Users open and shut a pump head with this hand lever, which swings 186.5° from the right side over the top to the left. Distances are from the axis of the shaft that it turns.

- Shaft: 14 mm across. A cross hole is threaded M6 × 1 right through. On the lever's side it opens into a 7 mm socket whose floor is 2 mm from the axis.
- Head: the lever moves in a slot 7.6 mm wide, and the head's side is 46 mm out. When shut, the lever lies on a stop 30 to 33 mm out, 3.5 mm below its centreline.
- Load: a normal tube needs about 1 N m at the shaft, a hard one up to 2.75 N m. One hand may give no more than 60 N.

Keep the tip within 76 mm, the half width of the case. It is handled with wet gloves and wiped with 70% ethanol. Annual quantity: 3,000.

At 60 N, a torque of 2.75 N m needs the hand at least 46 mm out. I put the grip's middle at about 55 mm, which takes 50 N for a hard tube and 18 N for a normal one. The tip is at 61 mm.

Every section is round, so the lever is turned in one piece from 303 stainless bar, which needs no coating against ethanol.

The rod is 6.97 mm across, to fit the socket closely and run free in the slot. The knob is 9.4 mm and would not enter the slot, so it starts at 47.5 mm, outside the head. It tapers to 7.6 mm at the tip.

The rod's end seats on the socket's floor, and the M6 thread beyond only pulls it in. Where the rod leaves the shaft, bending gives 50 N × 48 mm / 33.2 mm³ = 72 MPa. Without the socket, the 4.7 mm thread relief would carry it: 50 × 53 / 10.2 = 260 MPa, above the steel's yield of about 190 MPa.

The model, in FreeCAD:

```python
"""Lever. z = 0 is the camshaft's axis."""

import FreeCAD as App
import Part
from FreeCAD import Vector

KNOB_AT, LEVER_L, KNOB_D, TIP_D = 47.5, 61, 9.4, 7.6
SOCKET_AT = 2
THREAD_END = -6
ROD_D = 6.97


def turned(*outline):
    """Revolves an outline of (radius, z) about the z axis."""
    points = [Vector(r, 0, z) for r, z in outline]
    section = Part.Face(Part.makePolygon(points + points[:1]))
    return section.revolve(Vector(0, 0, 0), Vector(0, 0, 1), 360)


lever = turned((0, THREAD_END), (2.3, THREAD_END), (3, THREAD_END + 0.7), (3, SOCKET_AT - 1.5), (2.35, SOCKET_AT - 1.5), (2.35, SOCKET_AT), (ROD_D / 2, SOCKET_AT),
               (ROD_D / 2, KNOB_AT), (KNOB_D / 2, KNOB_AT + (KNOB_D - ROD_D) / 2), (TIP_D / 2, LEVER_L - 0.5), (TIP_D / 2 - 0.5, LEVER_L), (0, LEVER_L))

result = lever
Part.show(result)
```
